The end of the chassis needs a cover that also holds the battery switch and the charging socket. Two a year.

Datum: the outer face of the end cross tube, on the centre line, at the tube's underside; z up.
- Tube: z 0 to 15, with pilot holes for 4.2 mm tapping screws at y ±90, z 7.5.
- Two chassis rails, tubes with 2 mm walls, end flush with that face, at y ±124 to ±154, z -15 to 15. Cover their open ends.
- Switch at y 18, z 37: 24 mm hole, two M4 screws 38 mm apart, body 50 wide, 38 high and 36 deep.
- Socket at y 106, z 37: XLR, D size, 24 mm hole, M3 screws 19 x 24 mm apart on the diagonal. Both fit from behind.
- A battery drawer slides out underneath. Its batteries are 229 mm wide, and their terminals reach z -4.

People will plug in by feel and kick it now and then.

The cover is a shallow tray, open toward the chassis: 314 mm wide, 24 mm deep, with 3 mm walls. The switch's body is deeper than that, but at its given height it passes over the tube with 3 mm to spare, so the nose need not stick out further.

Between the rails the lower edge arches up to the tube's underside, z 0, over a width of 242 mm. The drawer runs out beneath it. On either side the edge drops again to z -13, just enough to cover the rails' openings.

Two bosses of 14 mm carry the fixing screws. Each is bored 10 mm from the front, so the screw's head seats on 3 mm of plastic right against the tube. Tightening it then does not bend the front wall. A kick still does, except at a boss or along the arch, which pass it straight to the tube.

Above the arch the front wall stands 71 mm high with nothing behind it. A kick of 500 N, borne by a strip 100 mm wide, makes 500 x 71 / 4 / (100 x 3² / 6) = 59 MPa, and sintered PA12 breaks at about 48. So the cover as drawn does not stand kicks. It must get upright ribs behind the front wall, 3 mm thick and as deep as the tray, from the arch to the top, at y -122.5, -67, -12, 48 and 122.5. There they rest on the tube and clear bosses, switch and socket. One rib alone then bears that kick, 23 mm above the tube, at 500 x 23 / (3 x 24² / 6) = 40 MPa.

With bosses, arch and panel holes in one shell and two pieces a year, I sinter it in PA12, then fill and paint it. The top front edge is rounded by 20 mm.

The model, in FreeCAD:

```python
"""Nose cover. Closes the end of the chassis; its open side, at x = 0, lies on the end cross tube, and its front faces -x.
z is measured from the floor: the tube's underside, the brief's z 0, is at TIE_Z = 295."""

import math
import FreeCAD as App
import Part
from FreeCAD import Vector

TUBE = 30
CLEAR = {3: 3.4, 4: 4.5, 5: 5.5, 6: 6.6, 8: 9, 10: 11}  # ISO 273 clearance holes
WALL_Y = 124
FRAME_Z = 280
FRAME_TOP = FRAME_Z + TUBE
TIE_H = 15
TIE_Z = FRAME_TOP - TIE_H
TIE_MID = FRAME_TOP - TIE_H / 2
SKIN, COVER_Y = 3, WALL_Y + TUBE
NOSE_SCREWS = (-90, 90)
NOSE_L, PANEL_Z, SWITCH_Y, SOCKET_Y, PANEL_HOLE = 24, 332, 18, 106, 24  # battery switch and charging socket in the nose
SWITCH_SCREWS, SOCKET_SCREWS = [(-19, 0), (19, 0)], [(-9.5, -12), (9.5, 12)]  # the socket's are the XLR D pattern
X = Vector(1, 0, 0)


def body(wall):
    """The cover's outer form, moved in by wall; its open side moves out by as much."""
    front, low, top = wall - NOSE_L, FRAME_Z + 2 + wall, 372 - wall
    r_low, r_top = 8 - wall, 20 - wall
    half = COVER_Y + SKIN - wall
    bend = 1 - math.sqrt(0.5)

    def at(x, z):
        return Vector(x, -half, z)

    edges = [
        Part.LineSegment(at(wall, low), at(front + r_low, low)),
        Part.Arc(at(front + r_low, low), at(front + r_low * bend, low + r_low * bend), at(front, low + r_low)),
        Part.LineSegment(at(front, low + r_low), at(front, top - r_top)),
        Part.Arc(at(front, top - r_top), at(front + r_top * bend, top - r_top * bend), at(front + r_top, top)),
        Part.LineSegment(at(front + r_top, top), at(wall, top)),
        Part.LineSegment(at(wall, top), at(wall, low)),
    ]
    return Part.Face(Part.Wire([e.toShape() for e in edges])).extrude(Vector(0, 2 * half, 0))


def block(x0, x1, y0, y1, z0, z1):
    return Part.makeBox(x1 - x0, y1 - y0, z1 - z0, Vector(x0, y0, z0))


def boss(d, point, direction, length):
    return Part.makeCylinder(d / 2, length, Vector(*point), direction)


# it arches over the batteries' way
hollow = body(SKIN).cut(block(-NOSE_L, SKIN + 1, -WALL_Y, WALL_Y, FRAME_Z, TIE_Z + SKIN))
nose = body(0).cut(hollow)
nose = nose.cut(block(-NOSE_L - 1, 1, SKIN - WALL_Y, WALL_Y - SKIN, FRAME_Z, TIE_Z))

nose = nose.fuse([boss(14, (0, y, TIE_MID), -X, NOSE_L - 2) for y in NOSE_SCREWS]).removeSplitter()

bores = []
for y in NOSE_SCREWS:
    bores.append(boss(CLEAR[4], (0, y, TIE_MID), -X, SKIN))
    bores.append(boss(10, (-SKIN, y, TIE_MID), -X, NOSE_L))
for y, screws, d in ((SWITCH_Y, SWITCH_SCREWS, 4), (SOCKET_Y, SOCKET_SCREWS, 3)):
    bores.append(boss(PANEL_HOLE, (-NOSE_L, y, PANEL_Z), X, SKIN))
    for across, up in screws:
        bores.append(boss(CLEAR[d], (-NOSE_L, y + across, PANEL_Z + up), X, SKIN))
for bore in bores:
    nose = nose.cut(bore)

result = nose.removeSplitter()
Part.show(result)
```
